Each of the robot's eyes is a lit blue disc with a paler glowing ring round it. Design that ring; it also holds the eye together.

Datum: the crown of the dark visor at the eye's centre, measured inward. The visor has a 48.4 mm round hole and is 1.9 mm thick. It is curved: at the hole's edge its front face lies about 1 mm in above and below, and about 3 mm in at the sides. The disc is 39 mm across and 3 mm thick at its edge, and its edge should start 2 mm in. Behind comes a lamp board, 42 mm across and 1.6 mm thick, with two 3.2 mm holes 32 mm apart, fixed by 2.9 x 9.5 mm tapping screws. Its lamps need distance to blend. The face's opening behind the visor leaves 54 mm round each eye.

The load is a few grams. Light should reach the ring's front edge from the board. Twenty a year.

The ring has to pass light, so it is printed in nylon, dyed light blue and left unpainted. The wall glows from the lamps behind it, and powder printing gives the step and bosses without a tool.

Outside it is 48 mm, which leaves 0.2 mm round it in the visor's hole for glue. It starts 2 mm in, level with the disc's edge, and runs back to 16 mm. That puts the lamp board 11 mm behind the disc, so that the spots of its lamps can blend.

The front bore is 39.4 mm for the disc. At 5 mm in it steps down to 35.4 mm, and the disc is glued on that 2 mm ledge.

Two 7 mm bosses, 32 mm apart, grow out of the wall and end 1 mm behind the ledge, so the disc never rests on them. Their 2.3 mm holes are 8.5 mm deep, for the 7.9 mm of screw that passes the board.

The model, in CadQuery:

```python
"""Eye ring. A light guide round the iris, with two bosses for the lamp board."""

import cadquery as cq

LAMP_PITCH = 32
EYE_D = 48
IRIS_D = 39
EYE_DEPTH = 16


def lathe_section(*points):
    """A closed profile of (radius, z) points, to revolve about z."""
    return cq.Workplane("XZ").polyline(points).close()


SIDES = (1, -1)  # left, right
LAMP_SCREWS = [(s * LAMP_PITCH / 2, 0) for s in SIDES]
EYE_RIM, IRIS_SEAT = -2, -5  # below the visor's crown

r, bore = EYE_D / 2, IRIS_D / 2 + 0.2
ring = lathe_section(
    (bore, EYE_RIM),
    (r, EYE_RIM),
    (r, -EYE_DEPTH),
    (bore - 2, -EYE_DEPTH),
    (bore - 2, IRIS_SEAT),
    (bore, IRIS_SEAT),
).revolve(360, (0, 0, 0), (0, 1, 0))

lamp_screws = cq.Workplane("XY", origin=(0, 0, -EYE_DEPTH)).pushPoints(LAMP_SCREWS)
bosses = lamp_screws.circle(3.5).extrude(EYE_DEPTH + IRIS_SEAT - 1)
holes = lamp_screws.circle(2.3 / 2).extrude(8.5)

result = ring.union(bosses).cut(holes)
```
